Left half of a tracked robot's hull, 200 a year, for dusty indoor use. Datum: hull centre, underside; x right, y rearward, z up. A 200 x 295 mm deck lies at z 80; the other half meets this one at x 0.

The side wall, outer face at x -99, carries at (y, z): a 30 mm drive spigot at (-122, 20.7), with M4 screws 20.5 mm from it at -30, 45 and 120° from rearward over the top, and at (-60, 16.7) and (-60, 30.7); an M8 axle at (0, 15.6); a 16 mm idler boss at (122, 20.7) with M4 screws at (50, 16.7) and (50, 30.7), all sliding 12 mm forward and 4 rearward. Other M4 screws: floor (-87, ±60), (-60, ±134.5); deck (-91, ±76.5); brackets y ±76.5, z 58.5; both ends x -6.5, z 22.5 and 58.5; rear x -91.5, z 32.2. Rear fittings of 12, 8 and 12 mm: x -27, -49, -71, z 53. Behind the seam at each end stand a joining strip, whose 18 mm wide tab reaches up to the deck, and a tongue of the floor, both 26 mm wide and centred on x 0; the flanges and their bends must clear them. Sills pull each end wheel with 900 N.

One folded sheet gives the side, both half ends and the flanges for floor and deck without welding. I take 1.5 mm S235, laser cut, folded with a 1.5 mm inside radius and powder coated. The side wall is masked where the drive's parts clamp it, as a coat on each face would add to the end float of its bearings: inside under the motor plate, y -138.5 to -50.5 and z 4.2 to 44.2, and outside under the bearing housing's 49 mm flange, which is cut flat 16.5 mm in front of and below the spigot's centre. The 900 N pulls reach the wall through neighbours that bear on it at two places each, so the wall works as a long panel and not around one hole.

The shell is 293 mm long and 80 high, and stops 1.25 mm short of the centre so that paint and folding errors can't hold the halves apart. The bottom flange is 18 mm wide, which leaves 6 mm beyond the side floor screws' centres; the top one is 14. Flanges are mitred at the corners and notched at the seam, with 1.2 mm wide reliefs at the ends of the bends.

The idler's boss gets a slot 16.4 mm wide and its two screws get 4.5 mm slots, all with 16 mm of travel. The drive hole is 30.5 mm, so the 30 mm spigot passes freely through the sheet.

CAD program (build123d, mm):

```python
"""Left shell."""

import math
from build123d import *

ENDS = (-1, 1)  # front, rear
ON = (Align.CENTER, Align.CENTER, Align.MIN)
M8 = 8
M4_CLEAR = 4.5
M8_CLEAR = 8.5
PITCH = 8
BELT_TEETH = 89
CORD_DEPTH = 0.686
TOOTH_H = 3.38
END_TEETH, ROAD_TEETH = 28, 24


def pitch_r(teeth):
    return teeth * PITCH / math.tau


WHEELBASE = (BELT_TEETH - END_TEETH) * PITCH / 2
AXLE_Y = WHEELBASE / 2
AXLE_Z = pitch_r(END_TEETH) + CORD_DEPTH + TOOTH_H
ROAD_Z = pitch_r(ROAD_TEETH) + CORD_DEPTH + TOOTH_H
HULL_W, HULL_L, HULL_H, HULL_Z = 198, 293, 80, 19
WALL, WALL_R = 1.5, 1.5
TOP_FLANGE, BOTTOM_FLANGE = 14, 18
SEAM_GAP, SEAM_NOTCH = 2.5, 28
RELIEF_W, RELIEF_DEPTH = 1.2, 1.8  # bend reliefs as wide as the laser cuts them
SEAM_SCREW_X, LOW_SCREW_Z, HIGH_SCREW_Z = 6.5, 41.5, 77.5
WALL_X = HULL_W / 2
WALL_Y = HULL_L / 2
INSIDE_X = WALL_X - WALL
FOLD = WALL + WALL_R
FLOOR_SCREW_INSET, FLOOR_SCREW_SPAN = 12, 60
FLOOR_SCREWS = [(x, end * y) for end in ENDS for x, y in ((WALL_X - FLOOR_SCREW_INSET, FLOOR_SCREW_SPAN), (FLOOR_SCREW_SPAN, WALL_Y - FLOOR_SCREW_INSET))]
DECK_SCREW_X = 91
DECK_SCREW_Y = 76.5
CLAMP_PLATE_SPAN = 14
CLAMP_PLATE_RISE = 3
CLAMP_PLATE_HEIGHTS = [CLAMP_PLATE_RISE + end * CLAMP_PLATE_SPAN / 2 for end in ENDS]  # of the screws, above the end axles
SLIDER_T = 12
SLIDER_REACH = 72
TENSION_SCREW_RISE = 11.5
TAKE_UP, SLACKEN = 4, 12  # an idler's travel: rearward to tension the belt, forward to slide it off over the guide rings
AXLE_BOSS_D, SLIDE_PLAY = 16, 0.4
SLIDER_X = INSIDE_X - SLIDER_T / 2
SLOT_Y, SLOT_L = AXLE_Y + (TAKE_UP - SLACKEN) / 2, TAKE_UP + SLACKEN
SLIDER_SCREWS = [(-SLIDER_REACH, z) for z in CLAMP_PLATE_HEIGHTS]
WALL_SLOTS = [((SLOT_Y, AXLE_Z), AXLE_BOSS_D + SLIDE_PLAY), *(((SLOT_Y + y, AXLE_Z + z), M4_CLEAR) for y, z in SLIDER_SCREWS)]
FLANGE_SCREW_R, FLANGE_SCREW_STEP, FLANGE_LEAN = 20.5, 75, 45
REGISTER_HOLE = 30.5
MOTOR_PLATE_REACH = 62
TAIL_SCREWS = [(MOTOR_PLATE_REACH, z) for z in CLAMP_PLATE_HEIGHTS]
PANEL_Z = 72
DATA_X = -27
CHARGE_X = -49
FUSE_X = -71
PANEL_THREAD = 12
PANEL_PLAY = 0.4


def polar(radius, angle):
    return radius * math.cos(math.radians(angle)), radius * math.sin(math.radians(angle))


WALL_SCREWS = [polar(FLANGE_SCREW_R, FLANGE_LEAN + k * FLANGE_SCREW_STEP) for k in (-1, 0, 1)]


def shell_blank():
    """The right half of the hull, with what both halves share. z = 0 is the underside."""
    corner_x, corner_y = WALL_X - FOLD, WALL_Y - FOLD
    with BuildPart() as shell:
        Box(HULL_W, HULL_L, HULL_H, align=ON)
        fillet(shell.edges(), FOLD)
        with BuildPart(Plane.XY.offset(WALL), mode=Mode.SUBTRACT) as room:
            Box(HULL_W - 2 * WALL, HULL_L - 2 * WALL, HULL_H - 2 * WALL, align=ON)
            fillet(room.edges(), WALL_R)
        split(bisect_by=Plane.YZ.offset(SEAM_GAP / 2))
        for z, flange in ((0, BOTTOM_FLANGE), (HULL_H - FOLD, TOP_FLANGE)):
            with BuildSketch(Plane.XY.offset(z)):  # opening, mitres and seam notches
                Polygon((corner_x - RELIEF_W, WALL_Y), (corner_x - RELIEF_W, corner_y), (corner_x - RELIEF_W - flange, corner_y - flange),
                        (corner_x - flange, corner_y - RELIEF_W - flange), (corner_x, corner_y - RELIEF_W), (WALL_X, corner_y - RELIEF_W),
                        (WALL_X, WALL_Y), align=None)
                mirror(about=Plane.XZ)
                Rectangle(HULL_W - 2 * flange, HULL_L - 2 * flange)
                Rectangle(SEAM_NOTCH + 2 * RELIEF_W, HULL_L)
            extrude(amount=FOLD, mode=Mode.SUBTRACT)
        reliefs = (FOLD, HULL_H - FOLD)
        with BuildSketch(*[Plane.XZ.offset(end * (WALL_Y - FOLD / 2)) for end in ENDS]):  # end walls
            with Locations(*[(x, z) for x in ((SEAM_NOTCH + RELIEF_W) / 2, corner_x - RELIEF_W / 2) for z in reliefs]):
                SlotOverall(2 * RELIEF_DEPTH, RELIEF_W, rotation=90)
            with Locations(*[(SEAM_SCREW_X, z - HULL_Z) for z in (LOW_SCREW_Z, HIGH_SCREW_Z)]):
                Circle(M4_CLEAR / 2)
        extrude(amount=FOLD / 2, both=True, mode=Mode.SUBTRACT)
        with BuildSketch(Plane.YZ.offset(corner_x)):  # side wall
            with Locations(*[(end * (corner_y - RELIEF_W / 2), z) for end in ENDS for z in reliefs]):
                SlotOverall(2 * RELIEF_DEPTH, RELIEF_W, rotation=90)
            with Locations(*[(end * DECK_SCREW_Y, HIGH_SCREW_Z - HULL_Z) for end in ENDS]):
                Circle(M4_CLEAR / 2)
            with Locations((-AXLE_Y, AXLE_Z - HULL_Z)):
                Circle(REGISTER_HOLE / 2)
                with Locations(*WALL_SCREWS, *TAIL_SCREWS):
                    Circle(M4_CLEAR / 2)
            with Locations((0, ROAD_Z - HULL_Z)):
                Circle(M8_CLEAR / 2)
            for (y, z), width in WALL_SLOTS:
                with Locations((y, z - HULL_Z)):
                    SlotCenterToCenter(SLOT_L, width)
        extrude(amount=FOLD, mode=Mode.SUBTRACT)
        with BuildSketch():
            with Locations(*FLOOR_SCREWS):
                Circle(M4_CLEAR / 2)
        extrude(amount=WALL, mode=Mode.SUBTRACT)
        with BuildSketch(Plane.XY.offset(HULL_H)):
            with Locations(*[(DECK_SCREW_X, end * DECK_SCREW_Y) for end in ENDS]):
                Circle(M4_CLEAR / 2)
        extrude(amount=-WALL, mode=Mode.SUBTRACT)
        with BuildSketch(Plane.XZ.offset(-WALL_Y)):  # tension screw
            with Locations((SLIDER_X, AXLE_Z + TENSION_SCREW_RISE - HULL_Z)):
                Circle(M4_CLEAR / 2)
        extrude(amount=WALL, mode=Mode.SUBTRACT)
    return shell.part


LEFT_PANEL = ((DATA_X, PANEL_THREAD + PANEL_PLAY), (CHARGE_X, M8 + PANEL_PLAY), (FUSE_X, PANEL_THREAD + PANEL_PLAY))

with BuildPart() as shell:
    add(shell_blank())
    mirror(about=Plane.YZ, mode=Mode.REPLACE)
    with BuildSketch(Plane.XZ.offset(-WALL_Y)):  # data socket, charge socket and fuse
        for x, d in LEFT_PANEL:
            with Locations((x, PANEL_Z - HULL_Z)):
                Circle(d / 2)
    extrude(amount=WALL, mode=Mode.SUBTRACT)

result = shell.part
```
